Please stop a battery pack from rattling under its hold-down strap in a robot vacuum.

The pack lies on its long side, 68 mm long and 19 mm wide, in a shrink sleeve. Its top edges are rounded to 8 mm, so only the middle 3 mm of its width is flat. The strap is a flat plastic bar 12 mm wide. It crosses along the pack's length, 1.4 mm above it, and is fixed 41 mm to either side of the pack's middle.

Packs vary by a few tenths of a millimetre. The part must not cut the sleeve, must stay in place when the pack is changed, and must not load the strap by more than a few newtons. 60,000 a year.

Something soft has to fill a gap that varies, so I use a strip of foam, cut from self-adhesive sheet and stuck to the strap. It stays there when the pack comes out and cannot harm the sleeve.

The sheet is 2 mm thick and is squeezed to 1.4 mm over the flat of the pack. That leaves 0.6 mm for packs that come out low.

The strip is 11 mm wide, half a millimetre inside each edge of the strap. Down the rounded shoulders it still touches over about 9 mm, so the pack is steadied sideways too. It is 60 mm long, 4 mm short of the pack at each end and well clear of the strap's fixings. The corners are rounded to 1 mm.

The model, in CadQuery:

```python
"""Battery pad."""

import cadquery as cq

FOAM = 2

result = cq.Workplane("XY").rect(60, 11).extrude(FOAM).edges("|Z").fillet(1)
```
